This is the base of a robot's lamp tower. The datum is the tower's axis, x across and y rearward. The skins' outline is a 165 mm radius in front, flat sides, and a back at y 300 with 100 mm corners.

Below: posts for M8 bolts at (±122, -79) and (±100, 235), 10 mm pilot pins at (±125, 100), and a collar with M4 screws from beneath at (±149, 25), (±149, 137) and (±45, 284).

Above: a lamp ring, M4 at radius 122, 19 and 57 degrees each side of front; five lamp leads, in grommets for 8 mm holes, at radius 138, 38 degrees apart; M6 rods at (±28, -72); a channel, M4 at (±45, 114); the rear skin, M4 at (±149, 100) and (±149, 175). Cables need 64 mm at (0, 195) and 12 mm at (0, 40); an M5 earth screw goes at (-60, 250).

A 125 N push acts 930 mm above. Make 20 yearly.

Everything in the tower meets here, so one flat plate with all the holes cut together keeps the parts in line. I take 6.35 mm aluminium 5052, laser cut, then tapped and powder coated. For the coating the threads are plugged, and the metal is masked in a 15 mm circle round the earth screw on top and in 10 mm circles under the heads of the lamp ring's four screws. Paint there could cut off the earth of the plate, and of the ring, which has no wire of its own.

The thickness gives the collar's M4 screws about nine turns of thread, so they need no nuts. It also carries the push: 125 N × 0.93 m is 116 N m, or about 262 N at each bolt on one side. From a rear bolt to the nearest skin screw is 77 mm. If a 60 mm strip takes that bending, 20 N m over 403 mm³ is 50 MPa, against a yield near 190.

The plate follows the skins' outline exactly, so collar and rear skin sit flush. One pilot gets a 10.5 mm round hole and the other a slot 13 mm long across the tower. The first fixes the place and the second only the angle, so a small error in the pins' spacing can't jam the tower as it is lowered.

The model, in build123d:

```python
"""Foot plate."""

from math import cos, radians, sin
from build123d import *

T_PLATE = 6.35
CLEAR = {3: 3.4, 4: 4.5, 5: 5.5, 6: 6.6, 8: 9}             # ISO 273 medium
SIDES = (-1, 1)
GROMMET_HOLE = 12
DUCT_Y = 195
DUCT_HOLE = 64
TOWER_R, TOWER_BACK, TOWER_CORNER = 165, 300, 100
TOWER_BOLTS = [(s * x, y) for x, y in ((122, -79), (100, 235)) for s in SIDES]  # within reach from above: between the lamps in front, and through an opening in the rear skin
TOWER_PILOTS, PILOT_PIN, PILOT_PLAY = [(s * 125, 100) for s in SIDES], (10, 16), 0.5  # they enter the foot plate before it lands
TUBE_CIRCLE, TUBE_ANGLES, LEAD_HOLE = 138, [38 * k for k in range(-2, 3)], 8
RING_SCREWS = [(122 * sin(radians(a)), -122 * cos(radians(a))) for a in (-57, -19, 19, 57)]
SPINE_TABS_Y, COLLAR_TABS_Y, TOWER_TAB_HOLE = (100, 175), (25, 137), 16
TIES = [(s * 28, -72) for s in SIDES]
CHANNEL_Y = 130
CHANNEL_TAB_X = 45
SIGNAL_DUCT = (0, 40)
EARTH_FOOT = (-60, 250)
COVER_SCREW_X = 45


def rounded_line(points, radii):
    """Straight runs through the points, with a tangent arc at each corner."""
    points = [Vector(*p) for p in points]
    here = points[0]
    for before, corner, after, r in zip(points, points[1:], points[2:], radii):
        come, go = (corner - before).normalized(), (after - corner).normalized()
        setback = r * come.cross(go).length / (1 + come.dot(go))
        Line(here, corner - come * setback)
        here = corner + go * setback
        TangentArc(corner - come * setback, here, tangent=come)
    Line(here, points[-1])


def tower_outline(inset=0.0):
    """Round in front, with flat sides and two rounded corners behind."""
    r = TOWER_R - inset
    with BuildSketch() as outline:
        with BuildLine():
            ThreePointArc((-r, 0), (0, -r), (r, 0))
            rounded_line([(r, 0), (r, TOWER_BACK - inset), (-r, TOWER_BACK - inset), (-r, 0)], [TOWER_CORNER - inset] * 2)
        make_face()
    return outline.sketch


def holes(points, d, plane=Plane.XY, reach=12):
    """Holes through what lies within reach of the plane."""
    with BuildSketch(plane) as circles:
        with Locations(*points):
            Circle(d / 2)
    extrude(circles.sketch, amount=reach, both=True, mode=Mode.SUBTRACT)


def slots(points, length, width, angle, plane=Plane.XY, reach=12):
    with BuildSketch(plane) as shapes:
        with Locations(*points):
            SlotOverall(length, width, rotation=angle)
    extrude(shapes.sketch, amount=reach, both=True, mode=Mode.SUBTRACT)


SPINE_SCREWS = [(s * (TOWER_R - TOWER_TAB_HOLE), y) for s in SIDES for y in SPINE_TABS_Y]
COLLAR_SCREWS = [(s * (TOWER_R - TOWER_TAB_HOLE), y) for s in SIDES for y in COLLAR_TABS_Y] + [(s * COVER_SCREW_X, TOWER_BACK - TOWER_TAB_HOLE) for s in SIDES]
CHANNEL_SCREWS = [(s * CHANNEL_TAB_X, CHANNEL_Y - TOWER_TAB_HOLE) for s in SIDES]
TUBE_SEATS = [Rot(0, 0, a) * Pos(0, -TUBE_CIRCLE) for a in TUBE_ANGLES]
TUBES_XY = [(p.position.X, p.position.Y) for p in TUBE_SEATS]


def lamp_plate(inset):
    """The plate, set in from the skins' outline, with its holes for cables, lamps and rods."""
    extrude(tower_outline(inset), amount=T_PLATE)
    holes([(0, DUCT_Y)], DUCT_HOLE)
    holes([SIGNAL_DUCT], GROMMET_HOLE)
    holes(TUBES_XY, LEAD_HOLE)
    holes(RING_SCREWS, CLEAR[4])
    holes(TIES, CLEAR[6])


with BuildPart() as plate:
    lamp_plate(0)
    holes(TOWER_BOLTS, CLEAR[8])
    holes(TOWER_PILOTS[:1], PILOT_PIN[0] + PILOT_PLAY)
    slots(TOWER_PILOTS[1:], PILOT_PIN[0] + 3, PILOT_PIN[0] + PILOT_PLAY, 0)
    holes(SPINE_SCREWS + CHANNEL_SCREWS, CLEAR[4])
    holes(COLLAR_SCREWS, 4)
    holes([EARTH_FOOT], 5)

result = plate.part
```
